Two screened data cables lie side by side on a tinned earth land of a circuit board, and one part has to press both foils, 5.6 to 7 mm across, onto that land without cutting them; a separate tie takes the cables' pull. Its place is given by an M3 standoff under the board, midway between the two cables, with a pan-head screw 5.6 mm across; from that centre it has 15.7 mm to each side before the next one's space begins, and 5 mm to the board's rear edge. The cabinet is dry and indoors, installers undo the part with a screwdriver, and the yearly need is 600,000.

The foils vary by 1.4 mm, so the clamp must be a spring and not a rigid saddle. I use 0.2 mm stainless spring strip, 301, which needs no plating, and form it on a multi-slide. Tumbling takes off the burrs that would cut the foil.

The middle is a flat of 6.6 mm with a 3.4 mm hole, enough for the screw head. It is tightened hard on the land, so the pressure on the foils comes from the wings and not from the installer's hand.

Each wing rises beside the screw and arches over its cable with a 4.4 mm inner radius. The arch is 5.2 mm high inside, so even a 5.6 mm screen lifts it. The bends at its foot have a 0.8 mm radius, four times the thickness, for hard strip. At 8 mm wide and 13.8 mm to each side, it stays in its space.

CAD program (OpenSCAD, mm):

```openscad
// Screen clamp.

$fn = 96;
eps = 0.01;

M3_CLEAR = 3.4;

CLAMP_T = 0.2;
CLAMP_W = 8;
CLAMP_FLAT = 6.6;
CLAMP_R = 0.8;

ARCH_R = 4.4;
ARCH_RISE = 85;
ARCH_FALL = 60;
ARCH_IN = 0.3;
ARCH_OUT = 2.2;

// each run is a length, then a turn and its inner radius
CLAMP_RUNS = [
    [CLAMP_FLAT / 2, ARCH_RISE, CLAMP_R],
    [ARCH_IN, -ARCH_RISE - ARCH_FALL, ARCH_R],
    [ARCH_OUT, 0, 0]
];

// stations of x, y, heading along the middle of the strip
function stations(start, thickness, runs, i = 0) =
    i == len(runs) ? [start] :
    let (
        heading = start[2],
        length = runs[i][0],
        turn = runs[i][1],
        x = start[0] + length * cos(heading),
        y = start[1] + length * sin(heading),
        r = sign(turn) * (runs[i][2] + thickness / 2),
        cx = x - r * sin(heading),
        cy = y + r * cos(heading),
        steps = max(1, ceil($fn * abs(turn) / 360)),
        bend = turn == 0 ? [] : [
            for (k = [1 : steps])
                let (a = heading + turn * k / steps)
                [cx + r * sin(a), cy - r * cos(a), a]
        ],
        leg = concat([[x, y, heading]], bend),
        last = len(leg) - 1
    )
    concat(
        [start],
        [for (k = [0 : 1 : last - 1]) leg[k]],
        stations(leg[last], thickness, runs, i + 1)
    );

function beside(station, offset) = [
    station[0] - offset * sin(station[2]),
    station[1] + offset * cos(station[2])
];

// The section of a bent strip, drawn along its middle.
module strip(start, heading, thickness, runs) {
    middle = stations([start[0], start[1], heading], thickness, runs);

    // out along the lower side, back along the upper one
    polygon(concat(
        [for (s = middle) beside(s, -thickness / 2)],
        [for (i = [len(middle) - 1 : -1 : 0]) beside(middle[i], thickness / 2)]
    ));
}

module clamp() {
    difference() {
        rotate([90, 0, 0])
            linear_extrude(height = CLAMP_W, center = true)
                for (side = [0, 1])
                    mirror([side, 0])
                        strip([0, CLAMP_T / 2], 0, CLAMP_T, CLAMP_RUNS);

        translate([0, 0, -eps])
            cylinder(d = M3_CLEAR, h = CLAMP_T + 2 * eps);
    }
}

clamp();
```
